Each pivot and buffer post of a leg brace is a 12 mm barrel standing on a 5 mm aluminium bar, and this part holds the barrel there from the bar's other face. That face may lie beside the wearer's skin, so nothing may stand out of it. Counting from it, the bar has a hole reamed 8.5 H7; the barrel continues that bore for 5 mm, then an M8 × 1 thread runs from 10 to 19.5 mm deep. The barrel must seat hard on the bar and stay centred under 500 N across its axis, acting up to 27 mm from the bar. Six go into a brace, sixty are made a year, and they come apart with a hexagon key.

A stock M8 countersunk head is about 5 mm deep and would use up the whole bar. I turn a special one: a 90° head 13.4 mm across and under 3 mm deep, which leaves over 2 mm of straight hole to centre the shank.

That shank is a plain 8.5 mm pilot. It reaches 6.5 mm from the head's face, so it crosses the joint and enters the barrel by 1.5 mm. The full section, not a thread root, lies where the bending is worst: 500 N × 27 mm = 13.5 N m, or 224 MPa if the screw took it alone. 42CrMo4, bought quenched and tempered, carries that easily and needs no heat treatment after turning.

The screw is 18 mm long, which engages 8 mm of thread. Its thread runs out inside the barrel's plain bore, so it can't bind before the barrel seats. A 5 mm hexagon socket, 3 mm deep, is broached in the head, and zinc plating protects the steel.

CAD program (CadQuery, mm):

```python
"""Pivot screw."""

import cadquery as cq

PIN_FIT = 0.03
PIN_M = 8
PIN_SCREW_L, PIN_SINK, PIN_HEAD_RIM = 18, 14, 0.3  # the screw's length, and its countersink of 90 degrees
PILOT_D = 8.5
PILOT_L = 6.5
PILOT_LEAD = 0.5
KEY = 5
KEY_DEPTH = 3


def key_socket(top):
    """A broached hexagon over its drilled hole."""
    drilled = cq.Workplane("XY", origin=(0, 0, top - KEY_DEPTH - 0.5)).circle(KEY / 2).extrude(KEY_DEPTH + 0.5)
    return hex_socket(top, KEY, KEY_DEPTH).union(drilled)


def hex_socket(top, key, depth):
    return (
        cq.Workplane("XY", origin=(0, 0, top - depth))
        .polygon(6, key, circumscribed=True)
        .extrude(depth)
        .rotate((0, 0, 0), (0, 0, 1), 30)
    )


r, pilot, head = PIN_M / 2, (PILOT_D - PIN_FIT) / 2, PIN_SINK / 2 - PIN_HEAD_RIM
screw = (
    cq.Workplane("XZ")
    .polyline([(0, 0), (0, -PIN_SCREW_L), (r - 0.7, -PIN_SCREW_L), (r, 0.7 - PIN_SCREW_L), (r, -PILOT_L - PILOT_LEAD), (pilot, -PILOT_L),
               (pilot, pilot - PIN_SINK / 2), (head, -PIN_HEAD_RIM), (head, 0)])
    .close()
    .revolve(360, (0, 0, 0), (0, 1, 0))
    .cut(key_socket(0))
)

result = screw
```
